Two case shells of 1 mm steel meet edge to edge along each side of a power module, and this part joins them from inside so that the outside stays flush. Heights are from the underside and lengths from the rear plane: the lower side ends at 47.6 and the upper begins at 48.2, M3 screws come through the lower side at height 42.5 and lengths 24, 126 and 196.5, and flanges occupy the inside up to 11.5 at the rear and from 211 at the front. Live screw heads stand 4.3 mm inside the case wall at heights 26.6 and 58.4 and need 2.5 mm of air; each module takes two, so 6,000 a year.

The joint needs threads behind the lower side and a permanent hold on the upper one. A flat strip of 1 mm galvanised steel DX51D does both. It is punched on a turret, needs no bend, and is spot-welded to the upper shell.

It is 36 mm wide with the threads on its centreline. That puts 12.3 mm behind the upper side for the welds, and the symmetry lets the same strip serve left and right. From 15 to 208 mm it clears the flanges by 3 mm or more.

One millimetre of sheet holds only two turns of M3, so three extruded collars add 1.1 mm and give 2.1 mm of thread. The flat strip leaves 3.3 mm to the live heads, and the collars lie about 11 mm clear of them in height.

The part in FreeCAD (millimetres):

```python
"""Seam strip. x runs across it from height 42.5 in the case, y is the length from the rear plane.
The face at z = 0 lies on the case wall, and the collars point to -z, into the case."""

import FreeCAD as App
import Part
from FreeCAD import Vector

H = 85
T = 1
LAP_Y, LAP_H = (15, 208), 36  # the lap behind the seam: a spot-welded strip in place of a joggle
SEAM_SCREWS = [(y, H / 2) for y in (24, 126, 196.5)]  # (length, height) in the case
COLLAR_H = 1.1

sheet = Part.makeBox(LAP_H, LAP_Y[1] - LAP_Y[0], T, Vector(-LAP_H / 2, LAP_Y[0], -T))
places = [Vector(0, y, -T - COLLAR_H) for y, _ in SEAM_SCREWS]

collars = [Part.makeCylinder((3 + T) / 2, COLLAR_H, p) for p in places]
holes = [Part.makeCylinder(3 / 2, T + COLLAR_H, p) for p in places]

result = sheet.fuse(collars).cut(holes).removeSplitter()
Part.show(result)
```
